The head hangs a coolant pump in a tank, carries its motor and turns the flow out sideways. Datum: lid top and shaft axis, z up, outlet toward −x.

- Lid: 101 mm opening; four M6 threads on 115 mm, at 45°.
- Stack: 80.5 to 87 mm gasket at z −60, centring step 80 × 3 mm.
- Two straps, 44.1 mm out, lean inward 8° above z −58. Their M8 studs cross z −28 at y ±41.9 and pull 2.7 kN each.
- Shaft: 12 mm; EN 12756 seal seat, 23 mm, z −4 to 4. Leakage returns to the tank.
- Coupling: sweeps 52 mm, z 19 to 63; removed along y. Guards fix at x ±33, y ±20, z 40.8.
- Motor: IEC 80 B14, M6 on 100 mm, face at z 79; 2.5 N m.
- Outlet: G3/4 male pipe, x −66, z 21; 18 mm passage.

Coolant: 60 °C, 5 bar. 8,000 a year.

Liquid at 5 bar has to turn from the shaft to a side outlet only 21 mm above the lid. No straight slide can form that bend, so I sand cast the head in cast iron with a core. The 18 mm duct has 5 mm walls, and the mould parts through axis and outlet.

The stack's step centres in an 80.1 mm recess, 3.2 mm deep. Two lugs with open 9 mm slots take the studs from the side; their seats slope 8° to lie square to the nuts. They reach 49 mm from the axis and pass the opening's 50.5.

The seal chamber's roof lies 3 mm above the seal faces and opens to the duct, so air does not collect there. A 4 mm drain takes leakage from above the seal back to the tank.

Two pillars carry the motor and leave a 56 mm window, 2 mm clear of the coupling on each side.

The part in build123d (millimetres):

```python
"""Head."""

from math import cos, radians, tan
from build123d import *

FLANGE_D, FLANGE_T, SPIGOT_D, SPIGOT_H, TANK_PCD, TANK_HOLE = 130, 7, 100, 4, 115, 7
HEAD_H, B14_D, B14_T, B14_PCD, B14_SPIGOT, B14_RECESS = 79, 120, 9, 100, 80, 3.5
PORT_X, PORT_Z, PORT_BOSS = -66, 21, 38
PORT_D = 26.44
PORT_THREAD = 17
PORT_DRILL = 24.5
PORT_DEPTH = 22
NECK_R, ROOM_R, DUCT_D, SOCKET_H, BOLT_SEAT_R, BOLT_SEAT_H = 28, 22.5, 18, 3.2, 41.5, 3
LUG_R, LUG_W, LUG_Z, LUG_T, LUG_SLOT, SLOT_Y, NUT_SEAT_Y, GUSSET_R = 49, 36, -28, 8, 9, 37.5, 32, 36
STOOL_R, STOOL_Y, WINDOW_X, WELL_D, WELL_Z, SHAFT_HOLE = 43, 20, 28, 30, 11, 16
DRAIN_D, DRAIN_AT = 4, (0, -29.5, -7.5)
SEAL_D = 23
SEAL_Z = 4
ROOF_D, ROOF_Z = 29, -1  # the roof lies above the seal faces and vents into the duct
LEAD_IN = 1.5  # seals and press fits start on a 20 degree cone
LEAD_R = LEAD_IN * tan(radians(20))
STACK_Z = -60
STACK_R = 44
RIM_R = 40.05
SQUEEZE = 0.045
GASKET = (80.5, 87, 0.4)
STRAP_Y = STACK_R + 0.1
STRAP_T = 4
KNEE_Z = -58
KNEE_ANGLE = 8
SEAT_Z = STACK_Z + GASKET[2] - SQUEEZE
KNEE = Pos(0, STRAP_Y + STRAP_T / 2, KNEE_Z) * Rot(X=KNEE_ANGLE)
NUT_SEAT = KNEE * Pos(Z=(LUG_Z - KNEE_Z) / cos(radians(KNEE_ANGLE)))
GUARD_Z = 40.8
GUARD_X = 33
STOOL_RECESS = B14_SPIGOT + 0.04
M6_CLEAR = 6.6
M4_TAP = (3.3, 4, 9.5, 11)
ON = (Align.CENTER, Align.CENTER, Align.MIN)


def outline(points):
    """A face through corners (u, v) or (u, v, radius)."""
    with BuildSketch() as face:
        Polygon(*[p[:2] for p in points], align=None)
        for u, v, radius in [p for p in points if len(p) == 3]:
            fillet(face.vertices().sort_by_distance((u, v, 0))[0], radius)
    return face.sketch


def revolved(points):
    with BuildPart() as body:
        with BuildSketch(Plane.XZ):
            add(outline(points))
        revolve(axis=Axis.Z)
    return body.part


def ring(bore, outside, length, z=0):
    return revolved([(bore / 2, z), (outside / 2, z), (outside / 2, z + length), (bore / 2, z + length)])


def tapped(drill, d, thread, depth):
    return revolved([(0, 0), (d / 2, 0), (d / 2, -thread), (drill / 2, -thread), (drill / 2, -depth), (0, -depth - 0.3 * drill)])


def duct(d, past=0):
    """From the seal chamber up to the outlet"""
    with BuildPart() as bend:
        with BuildLine(Plane.XZ) as path:
            FilletPolyline((PORT_X - past, PORT_Z), (-50, PORT_Z), (-10.5, -17), radius=16)
        with BuildSketch(Plane(path.line @ 0, z_dir=path.line % 0)):
            Circle(d / 2)
        sweep()
    return bend.part


def head_room(past=0):
    """The cored waterway"""
    with BuildPart() as room:
        add(revolved([(0, SEAT_Z - past), (ROOM_R, SEAT_Z - past), (ROOM_R, -11, 5), (13, -2, 3), (0, -2)]))
        add(duct(DUCT_D, past))
    return room.part


FOOT_KNEE = KNEE_Z - STRAP_T / 2 * tan(radians(KNEE_ANGLE / 2))
FOOT = [(STRAP_Y, SEAT_Z), (STRAP_Y, FOOT_KNEE), (STRAP_Y - 7 * tan(radians(KNEE_ANGLE)), FOOT_KNEE + 7)]  # the straps bear on it


def strap_lugs():
    """Gussets lead the nuts' force straight down to the gasket"""
    under = LUG_Z - LUG_T
    with BuildPart() as lugs:
        add(revolved([(0, STACK_Z + 8), (GUSSET_R + 5, STACK_Z + 8), (GUSSET_R, STACK_Z + 10.5, 3), (GUSSET_R, under - 1.5, 3), (LUG_R, under, 1.5), (LUG_R, LUG_Z + 2.5, 1), (0, LUG_Z + 5)]))
        with BuildSketch(Plane.XZ):
            Rectangle(LUG_W, -2 * STACK_Z)
        extrude(amount=LUG_R + 1, both=True, taper=3, mode=Mode.INTERSECT)
    return lugs.part


def head_body():
    under = HEAD_H - B14_T
    with BuildPart() as body:
        add(revolved([(0, 1), (STOOL_R + 5, 1), (STOOL_R + 5, FLANGE_T), (STOOL_R, FLANGE_T + 2, 4), (STOOL_R, under), (0, under)]))
        Box(FLANGE_D, 2 * STOOL_Y, HEAD_H, align=ON, mode=Mode.INTERSECT)  # two pillars beside a window
        with BuildSketch(Plane.XZ):
            with Locations((0, 41)):
                RectangleRounded(2 * WINDOW_X, 50, 4)
        extrude(amount=STOOL_Y, both=True, taper=-1.5, mode=Mode.SUBTRACT)
        add(revolved([(0, SEAT_Z), *FOOT, (NECK_R, STACK_Z + 10.5, 3), (NECK_R, -SPIGOT_H - 2.5, 5), (SPIGOT_D / 2, -SPIGOT_H), (SPIGOT_D / 2, 0),
                      (FLANGE_D / 2, 0), (FLANGE_D / 2, FLANGE_T - 0.4, 1.5), (SPIGOT_D / 2, FLANGE_T + 0.4), (33, FLANGE_T + 3, 2.5), (33, 14.5, 2), (0, 17)]))
        add(revolved([(0, under - 5), (STOOL_R + 0.5, under - 2.6), (STOOL_R + 0.5, under), (B14_D / 2, under), (B14_D / 2, HEAD_H), (0, HEAD_H)]))
        add([duct(DUCT_D + 10), strap_lugs()])
        with BuildSketch(Plane.YZ.offset(PORT_X)):  # outlet boss on a web
            with Locations((0, PORT_Z)):
                Circle(PORT_BOSS / 2)
            with Locations((0, 2)):
                Polygon((-14, 0), (14, 0), (18.3, 14), (-18.3, 14), align=None)
        extrude(amount=-PORT_X - WINDOW_X - 6)
    return body.part


SEAT_SLOPE = [(y, LUG_Z + (y - NUT_SEAT.position.Y) * tan(radians(KNEE_ANGLE))) for y in (NUT_SEAT_Y, LUG_R + 1)]
GUARD_TAPS = [Rot(Z=a) * Pos(x, STOOL_Y, GUARD_Z) * Rot(X=-90) for a in (0, 180) for x in (-GUARD_X, GUARD_X)]

with BuildPart() as head:
    add(head_body())
    add(head_room(), mode=Mode.SUBTRACT)
    recess, socket = HEAD_H - B14_RECESS, SEAT_Z + SOCKET_H
    add(revolved([(0, SEAT_Z), (RIM_R, SEAT_Z), (RIM_R, socket), (ROOF_D / 2, socket), (ROOF_D / 2, ROOF_Z),
                  (SEAL_D / 2 + LEAD_R, ROOF_Z), (SEAL_D / 2, ROOF_Z + LEAD_IN), (SEAL_D / 2, SEAL_Z), (SHAFT_HOLE / 2, SEAL_Z),
                  (SHAFT_HOLE / 2, WELL_Z), (WELL_D / 2, WELL_Z), (WELL_D / 2, recess), (STOOL_RECESS / 2, recess),
                  (STOOL_RECESS / 2, HEAD_H), (0, HEAD_H)]), mode=Mode.SUBTRACT)
    add(ring(2 * BOLT_SEAT_R, B14_D, BOLT_SEAT_H, HEAD_H - B14_T - BOLT_SEAT_H), mode=Mode.SUBTRACT)  # room for a socket
    for z, pcd, d in (0, TANK_PCD, TANK_HOLE), (HEAD_H - B14_T, B14_PCD, M6_CLEAR):
        with Locations((0, 0, z)), PolarLocations(pcd / 2, 4, 45):
            Cylinder(d / 2, B14_T, align=ON, mode=Mode.SUBTRACT)
    with Locations(Plane((PORT_X, 0, PORT_Z), z_dir=(-1, 0, 0))):
        CounterBoreHole(PORT_DRILL / 2, PORT_D / 2, PORT_THREAD, PORT_DEPTH)
    with Locations((0, 0, LUG_Z - LUG_T / 2)), PolarLocations(LUG_R, 2, 90):  # slots for the strap studs
        Box(2 * (LUG_R - SLOT_Y), LUG_SLOT, LUG_T + 8, mode=Mode.SUBTRACT)
    with BuildSketch(Plane.YZ, Plane.YZ.rotated((0, 0, 180))):  # nut seats, square to the studs
        add(outline([*SEAT_SLOPE, (LUG_R + 1, LUG_Z + 6), (NUT_SEAT_Y, LUG_Z + 6)]))
    extrude(amount=LUG_W, both=True, mode=Mode.SUBTRACT)
    with Locations(*GUARD_TAPS):
        add(tapped(*M4_TAP), mode=Mode.SUBTRACT)
    with Locations(Plane(DRAIN_AT, z_dir=(0, 1, 1)).offset(-2)):  # seal leakage runs back to the tank
        Cylinder(DRAIN_D / 2, 30, align=ON, mode=Mode.SUBTRACT)

result = head.part
```
